This pan is the load-bearing floor of a hot plate's insulated tray. It stands on posts, holds ceramic fibre board and takes the lid's hinges. The datum is the centre of its underside.

- A cover of 1 mm sheet, 366 x 286 x 43 mm outside, drops over it until its lower edge is level with the datum.
- Four M5 collars, 7.1 mm across, carry the pan at (±100, ±76) and must stand 6 mm below it.
- M5 screws come in through the cover 21 mm up: in front at x ±137, behind at x ±88 and ±152. Each rear pair holds a hinge bracket 100 mm wide.
- A 60 N rearward push on the open lid acts 282 mm above the rear screws. One bracket may take it all.
- A 20 mm lead sleeve passes through the centre.
- A 354 x 274 mm board lies flat inside.
- Make 500 a year.

The hinge load decides this part. One bracket can bring 60 x (282 + 21) = 18,200 N·mm to the fold under the rear wall. If that wall were a free flap of 2 mm sheet, its fold behind a 100 mm bracket would see 18,200 / (100 x 2² / 6) = 273 MPa, and 304 yields at about 200. So I TIG-weld the corners, and the side walls hold the rear wall's ends. The outer screws are only 30 mm from them. How far the wall still bends is to be tested.

The pan is laser-cut and folded from 2 mm 304. At 363.2 x 283.2 x 40 mm it leaves 0.4 mm a side under the cover and 2 mm below its roof. The weld beads must be ground flush outside, or they foul the cover.

Two millimetres hold only two and a half turns of M5 thread. The walls therefore have 6.4 mm holes for clinch nuts, and the floor has 7.1 mm holes in which the collars are clinched. Nuts and collars must be the hardened kind for stainless sheet, as ordinary ones don't bite into 304. The centre hole is 20.2 mm, a close fit round the sleeve.

CAD program (FreeCAD, mm):

```python
"""Tray pan."""

import math

import FreeCAD as App
import Part
from FreeCAD import Vector

THIN = 1.0
SEAM = 0.25  # between two folded walls at a corner; welded corners are drawn without their beads
CLINCH = {3: 4.2, 4: 5.4, 5: 6.4}  # holes for clinch nuts


def corners(x, y):
    return [(-x, -y), (x, -y), (-x, y), (x, y)]


def pair(pitch):
    return [(-pitch / 2, 0), (pitch / 2, 0)]


POSTS = corners(100, 76)
COLLAR_D = 7.1
SLEEVE_D = 20
TRAY_W = 366
TRAY_D = 286
PAN_H = 40
PAN_T = 2
PAN_PLAY = 0.4
PAN_W, PAN_D = TRAY_W - 2 * (THIN + PAN_PLAY), TRAY_D - 2 * (THIN + PAN_PLAY)
TRAY_SCREW_Z, FRONT_SCREWS = 21, pair(274)
HINGES = pair(240)
HINGE_SCREWS = pair(64)
HINGE_HOLES = [(x + dx, 0) for x, _ in HINGES for dx, _ in HINGE_SCREWS]
TRAY_FRONT = [Vector(x, -TRAY_D / 2, TRAY_SCREW_Z) for x, _ in FRONT_SCREWS]
TRAY_REAR = [Vector(x, TRAY_D / 2, TRAY_SCREW_Z) for x, _ in HINGE_HOLES]


def channel(t, width, height, length):
    """A sheet bent up along both sides, running along x and centred on it."""
    bend = 2 * t
    a = width / 2
    c = a - bend  # the bends' centres are at y = -c and c, z = bend
    s = math.sqrt(0.5)

    def at(y, z):
        return Vector(-length / 2, y, z)

    def line(p, q):
        return Part.LineSegment(at(*p), at(*q)).toShape()

    def arc(p, q, r):
        side = 1 if p[0] > 0 else -1
        middle = at(side * (c + r * s), bend - r * s)
        return Part.Arc(at(*p), middle, at(*q)).toShape()

    section = Part.Wire([
        line((-a, height), (-a, bend)),
        arc((-a, bend), (-c, 0), bend),
        line((-c, 0), (c, 0)),
        arc((c, 0), (a, bend), bend),
        line((a, bend), (a, height)),
        line((a, height), (a - t, height)),
        line((a - t, height), (a - t, bend)),
        arc((a - t, bend), (c, t), t),
        line((c, t), (-c, t)),
        arc((-c, t), (t - a, bend), t),
        line((t - a, bend), (t - a, height)),
        line((t - a, height), (-a, height)),
    ])
    return Part.Face(section).extrude(Vector(length, 0, 0))


def tub(t, width, depth, height):
    """A box folded from one sheet; the long walls lap the short ones."""
    bend = 2 * t
    parts = []
    for turn, across, along, short in (0, depth, width, 0), (90, width, depth, t + SEAM):
        folded = [channel(t, across, height, along - 2 * bend)]
        for y in (-across / 2, across / 2 - t):  # the walls run on into the corners
            folded.append(Part.makeBox(along - 2 * short, t, height - bend,
                                       Vector(short - along / 2, y, bend)))
        parts += [p.rotated(Vector(0, 0, 0), Vector(0, 0, 1), turn) for p in folded]
    return parts[0].multiFuse(parts[1:]).removeSplitter()


pan = tub(PAN_T, PAN_W, PAN_D, PAN_H)  # TIG-welded at the corners

holes = [Part.makeCylinder(SLEEVE_D / 2 + 0.1, PAN_T + 2, Vector(0, 0, -1))]
for x, y in POSTS:
    holes.append(Part.makeCylinder(COLLAR_D / 2, PAN_T + 2, Vector(x, y, -1)))
reach = THIN + PAN_PLAY + PAN_T + 1  # from the tray's face to just inside the pan
for points, inward in (TRAY_FRONT, Vector(0, 1, 0)), (TRAY_REAR, Vector(0, -1, 0)):
    for p in points:
        holes.append(Part.makeCylinder(CLINCH[5] / 2, reach, p, inward))

result = pan.cut(holes)
Part.show(result)
```
